- Carries the vertical ram of a measuring machine on an air film about 10 µm thick.
- Datum: the pad's running face, which faces a flat, lapped, hard-anodised ram 70 mm wide.
- Behind it: a steel stud with an 8 mm ball end, its centre 18 from the datum. The pad must tilt freely on it.
- The wall that holds the stud is 20 from the ram.
- Two of the pads stand side by side, 36 apart.
- Air: 0.4 MPa through a hose barb with an M5 thread 4 long and a 7 mm hexagon, entering from the side; it leaves by a press-in orifice 4 across and 4 long, its inner end chamfered to 3.43 across.
- Load: set to 130 N, with peaks of 243 N. The pad may touch the ram after a knock or when air fails.
- 2,700 a year.

Two pads must fit at 36 spacing, so the diameter is 32. Its 804 mm² at 0.4 MPa should lift about 245 N, allowing for the pressure's fall toward the rim. That just covers the peak.

The pad is turned from 6061 bar. The face is hard-anodised to survive a touch, then lapped flat, and only then grooved.

Air enters at mid-height and turns down to the orifice, which is pressed against a shoulder 4.02 from the face, so that its end lies 0.02 below the face. The feed hole is drilled 3, because the orifice's chamfered end, 3.43 across, would slip about 0.035 into a 3.5 hole. Four grooves lead to a ring groove 24 across, so pressure spreads over the face. They are only 0.06 deep: about 0.4 mm³ against 8 mm³ in the film. A large pocket of air there would make the pad hammer. The recess over the orifice counts too: at 0.05 deep it would hold 0.6 mm³, and a 0.2 chamfer round it 0.3 mm³. That would make 1.3 mm³ in all, a sixth of the film's air, where a tenth is the limit. At 0.02 deep, with a 0.1 chamfer, the two hold 0.3 mm³, which makes 0.7 mm³ in all. Only 0.005 of depth is to spare, so the shoulder is bored after lapping, measured from the face, to suit the measured length of the orifices.

A 90° cone in the back seats the ball. At 16 thick, 2.2 mm of metal remains between the cone's tip and the air passage.

CAD program (build123d, mm):

```python
"""Air pad 32."""

import math
from functools import cache
from build123d import *

GROOVE_RING = 0.72  # of the pad's diameter
GROOVE_DEPTH = {80: 0.1, 60: 0.08, 32: 0.06}  # with the recess at the orifice they hold under a tenth of the film's air; more would make a pad hammer
PAD_T, PAD_PORT, BALL_H, PIVOT_D = 16, 8, 18, 8
ORIFICE_D = 4
ORIFICE_L = 4
ORIFICE_FEED = 3  # less than the orifice's chamfered end, 3.43 across, which rests on the shoulder
ORIFICE_SUNK = 0.02  # within 0.005, from the lapped face
RIGHT = (1, 0, 0)
BACK = (0, 1, 0)
UP = (0, 0, 1)
CUT = Mode.SUBTRACT
DRILL_POINT = 0.5 / math.tan(math.radians(59))


def about(width, middle=0):
    return middle - width / 2, middle + width / 2


def across(axis, at):
    """The sketch plane square to an axis; its coordinates are the other two, in the order x, y, z."""
    return {"x": Plane.YZ.offset(at), "y": Plane.XZ.offset(-at), "z": Plane.XY.offset(at)}[axis]


def outline(plane, points):
    """A sketch of a polygon; a third number rounds that corner."""
    with BuildSketch(plane) as sketch:
        with BuildLine():
            Polyline(*[p[:2] for p in points], close=True)
        make_face()
        for radius in {p[2] for p in points if len(p) > 2}:
            spots = [Vector(p[:2]) for p in points if p[2:] == (radius,)]
            fillet([v for v in sketch.vertices() if any((Vector(v) - s).length < 1e-6 for s in spots)], radius)
    return sketch.sketch


def pull(sketch, axis, span, mode=Mode.ADD):
    extrude(sketch, span[1] - span[0], dir={"x": RIGHT, "y": BACK, "z": UP}[axis], mode=mode)


def prism(axis, span, points, mode=Mode.ADD):
    pull(outline(across(axis, span[0]), points), axis, span, mode)


def turned(profile, mode=Mode.ADD):
    """A profile of (diameter, z) points, revolved about z."""
    revolve(outline(Plane.XZ, [(d / 2, *rest) for d, *rest in profile]), Axis.Z, mode=mode)


def drill(places, d, depth, point=False):
    """Holes that enter at each place and run against its z."""
    bit = Face(Wire.make_polygon([(0, 0, 0), (d / 2, 0, 0), (d / 2, 0, -depth), (0, 0, -depth - point * d * DRILL_POINT)]))
    with Locations(*places):
        add(Solid.revolve(bit, 360, Axis.Z), mode=CUT)


def facing(way, point, x_dir=None):
    return Plane(point, x_dir=x_dir, z_dir=way).location


def air_pad(d):
    """Air comes in at the rim and leaves by the orifice; four grooves lead it out to a ring groove. The stud's ball end pivots in the cone."""
    apex = BALL_H - PIVOT_D / math.sqrt(2)
    turned([(0, 0), (d - 1, 0), (d, 0.5), (d, PAD_T - 2), (d - 4, PAD_T), (2 * (PAD_T - apex), PAD_T), (0, apex)])
    seat = ORIFICE_SUNK + ORIFICE_L  # the orifice stops on this shoulder; the chamfer takes the rim that pressing raises
    turned([(0, 0), (ORIFICE_D + 0.2, 0), (ORIFICE_D, 0.1), (ORIFICE_D, seat), (0, seat)], CUT)
    drill([Rot(180, 0, 0)], ORIFICE_FEED, PAD_PORT - 1, point=True)
    ring_r, vee = round(GROOVE_RING * d / 2), [(-GROOVE_DEPTH[d] - 1, -1), (GROOVE_DEPTH[d] + 1, -1), (0, GROOVE_DEPTH[d])]
    add(Solid.revolve(Face(Wire.make_polygon([(ring_r + r, 0, z) for r, z in vee])), 360, Axis.Z), mode=CUT)
    for axis in "xy":
        prism(axis, about(2 * ring_r), vee, CUT)
    port = facing(RIGHT, (d / 2, 0, PAD_PORT))
    drill([port], 9, 1)
    drill([port], 5, 8)
    drill([port], 4.2, d / 2, point=True)


@cache
def make_air_pad_32():
    with BuildPart() as pad:
        air_pad(32)
    return pad.part


result = make_air_pad_32()
```
